A pair of pillars holds up the front of a small quadcopter's battery deck.

- Each stands between two parallel plates whose facing surfaces are 23.5 mm apart, and sets that distance.
- An M2 screw enters each end on the pillar's axis, through a 2.2 mm hole in the plate. It reaches 4 mm in from the lower plate and 4.5 mm from the upper.
- The screws are tightened to about 300 N and are undone at repairs.
- The end of an upright plate stands 2.7 mm from the pillar's axis and must not be touched.
- Used outdoors in damp grass, on a craft where every gram counts.
- 10,000 a year.

The screws get undone often, so the threads must be metal; aluminium 6061-T6 gives them that at little weight. The pillar is turned from bar, tapped and anodised against the damp.

A diameter of 3.5 mm leaves 0.95 mm to the upright plate. The end face, inside its broken edge, bears on π/4 × (3.1² - 2.2²) = 3.75 mm² round the plate's hole, so 300 N presses it with 80 MPa, far below yield.

I tap each end 5.5 mm deep, 1 mm beyond the longer screw, so that neither screw bottoms before it clamps. The 1.6 mm drilling goes to 6.5 mm and gives the tap room to run out. Between the two drillings 10.5 mm stays solid. Both ends are the same, so the pillar can't be fitted upside down, and their edges are broken by 0.2 mm.

CAD program (CadQuery, mm):

```python
"""Front standoff."""

import cadquery as cq

BOTTOM_T, ARM_T, PLATE_T = 2, 4, 1.5
BOTTOM_Z = 7
ARM_Z = BOTTOM_Z + BOTTOM_T
MIDDLE_Z = ARM_Z + ARM_T
DECK_Z = MIDDLE_Z + PLATE_T
REAR_STANDOFF_L = 18
TOP_Z = DECK_Z + REAR_STANDOFF_L
M2 = 2
STANDOFF_D, STANDOFF_THREAD, STANDOFF_DRILLED, TAP_DRILL, BREAK = 3.5, 5.5, 6.5, 1.6, 0.2
length = TOP_Z - ARM_Z

pillar = (
    cq.Workplane("XY")
    .circle(STANDOFF_D / 2)
    .extrude(length)
    .edges("%CIRCLE")
    .chamfer(BREAK)
)
for end in ("<Z", ">Z"):
    pillar = (
        pillar.faces(end)
        .workplane()
        .cboreHole(TAP_DRILL, M2, STANDOFF_THREAD, depth=STANDOFF_DRILLED)
    )

result = pillar
```
